A 7 kg drone lands on two splayed front legs, whose sockets screw into a part hidden in its belly. That part must keep the legs' bending out of the thin plastic shell.

Datum: x from the centreline, z up from the ground, both legs in one cross plane.

- Each socket has an M10 x 1 threaded end, 12.5 mm long, above a 13 mm shoulder. The shoulder's centre is at x ±41.1, z 108.6; the axis leans 41 degrees from vertical, feet outward.
- Each foot, at x ±129, takes 90 N upward in a 3 g landing.
- Above: a plywood battery tray, underside at z 119, bonded to the shell's sides. It has slots at x ±27 to ±39 for the sockets' ends.
- Below: the shell's inside, at z 100.5 on the centreline and about 101.5 at x ±21.
- Sockets must unscrew when a leg breaks.
- 150 a year.

Each leg brings 90 N x 88 mm = 7.9 N m to its shoulder. The two moments are equal and opposite when both feet land, so one beam across the belly lets them cancel. It is milled from 6061-T6, which also holds a thread that is used again after a broken leg.

The beam fills the height between shell and tray, about 18.5 mm, and is 16 mm thick fore and aft. Its flat top presses on the tray, which passes the landing load to the shell's sides.

A 42 x 12.5 mm window, cut right through, takes weight out of the middle. It leaves 2.5 mm above and 2.5 to 3.5 mm below. With about 15 mm between these two strips, 7.9 N m puts 530 N in each, or 13 MPa over 2.5 x 16 mm.

At each end a flat is cut square to the leg, so the socket's shoulder seats all round. The threads are drilled and tapped in a jig along the leg's axis, right through the top, where the sockets' ends enter the tray's slots.

The model, in CadQuery:

```python
"""Leg block. A beam between belly and battery tray, in which the two legs' moments meet and cancel.

The finished beam has x to port from the centreline, y up from the ground (the brief's z) and z forward from the legs' plane."""

import math
import cadquery as cq

SHELL = 1.0
LEAN = 0.03  # draft of the formed shells at their seam
SHELL_BOND = 0.14
THICK_PLY = 3
NOSE_Z = 159
BODY_ROWS = [(33, 24, 135, 183, NOSE_Z, 2, 2), (60, 35, 123, 200, 160, 2.2, 2.1), (110, 48, 109, 220, 162, 2.6, 2.2), (175, 61, 101, 235, 167, 3, 2.3),
             (260, 71, 99, 243, 178, 3.6, 2.4), (335, 74, 99, 244, 190, 3.9, 2.5), (404, 74, 99, 242, 192, 3.9, 2.5), (475, 72, 99, 236, 189, 3.9, 2.5),
             (595, 61, 100, 221, 172, 3.3, 2.5), (725, 47, 103, 204, 158, 2.8, 2.4), (850, 35, 109, 184, 148, 2.5, 2.3), (920, 29, 114, 172, 144, 2.3, 2.2),
             (960, 26, 117, 183, 146, 2.2, 2), (1030, 21, 122, 183, 149, 2.2, 2), (1085, 15, 128, 168, 147, 2.1, 2), (1110, 10, 133, 158, 145, 2, 2), (1120, 5, 138, 149, 143, 2, 2)]
TRAY_Z = 122
FOOT_X = 129
LEG_Y = 235
LEG_SPLAY = 41
SOLE_T = 1.5
LEG_SEAT = 134
LEG_THREAD = (10, 1, 12.5)
LEG_BLOCK_T = 16
SIDES = (1, -1)  # port, starboard


def row_at(rows, x):
    """The row at x, on curves through the given rows that never overshoot them."""
    k = max(min(sum(r[0] <= x for r in rows), len(rows) - 1), 1) - 1
    rates = [[(v - u) / (b[0] - a[0]) for u, v in zip(a, b)] for a, b in zip(rows, rows[1:])]
    slopes = [rates[0], *([2 * p * q / (p + q) if p * q > 0 else 0 for p, q in zip(a, b)] for a, b in zip(rates, rates[1:])), rates[-1]]
    h = rows[k + 1][0] - rows[k][0]
    t = (x - rows[k][0]) / h
    return [(1 + 2 * t) * (1 - t) ** 2 * a + t * (1 - t) ** 2 * h * p + t * t * (3 - 2 * t) * b + t * t * (t - 1) * h * q
            for a, b, p, q in zip(rows[k], rows[k + 1], slopes[k], slopes[k + 1])]


def stretch(rows, x, column):
    """How much wider than its thickness a wall is in a section, where that column of the rows slopes."""
    return math.hypot(1, row_at(rows, x + 0.5)[column] - row_at(rows, x - 0.5)[column])


def steps(start, end, count):
    return [start + (end - start) * k / count for k in range(count + 1)]


def hoop(rows, y, wall=0.0, count=10):
    """Points (x, z) on the port half of a rounded section, from belly to back, wall inside the surface."""
    _, half, belly, back, mid, below, above = row_at(rows, y)
    half, belly, back = half - wall * stretch(rows, y, 1), belly + wall * stretch(rows, y, 2), back - wall * stretch(rows, y, 3)
    points = []
    for turn in steps(-math.pi / 2, math.pi / 2, 2 * count):
        n, high = (above, back - mid) if turn > 0 else (below, mid - belly)
        c, s = abs(math.cos(turn)), math.sin(turn)
        r = (c ** n + abs(s) ** n) ** (-1 / n)
        points.append((half * r * c, mid + (high - LEAN * half * r * c) * r * s))
    return points


top = TRAY_Z - THICK_PLY
port = hoop(BODY_ROWS, LEG_Y - LEG_BLOCK_T / 2, SHELL + SHELL_BOND)
starboard = [(-x, y) for x, y in port[::-1]]
knots = list(range(len(port)))

beam = (
    cq.Workplane("XY")
    .spline(port, parameters=knots)
    .spline(starboard, parameters=knots)
    .wire()
    .extrude(LEG_BLOCK_T / 2, both=True)
    .intersect(cq.Workplane("XY").box(100, top, 2 * LEG_BLOCK_T, centered=(True, False, True)))
)

window = (
    cq.Workplane("XY")
    .box(42, 12.5, 2 * LEG_BLOCK_T)
    .edges("|Z")
    .fillet(4.5)
    .translate((0, top - 8.75, 0))
)
beam = beam.cut(window)

splay = math.radians(LEG_SPLAY)
seat_x = FOOT_X - LEG_SEAT * math.sin(splay)
seat_y = SOLE_T + 6 + LEG_SEAT * math.cos(splay)

for k in SIDES:
    # z down the leg
    seat = cq.Workplane(cq.Plane(
        origin=(k * seat_x, seat_y, 0),
        xDir=(0, 0, 1),
        normal=(k * math.sin(splay), -math.cos(splay), 0),
    ))
    beam = beam.cut(seat.rect(2 * LEG_BLOCK_T, 40).extrude(20))  # a flat for each socket's shoulder
    beam = beam.cut(seat.workplane(offset=-20).circle(LEG_THREAD[0] / 2).extrude(21))

result = beam
```
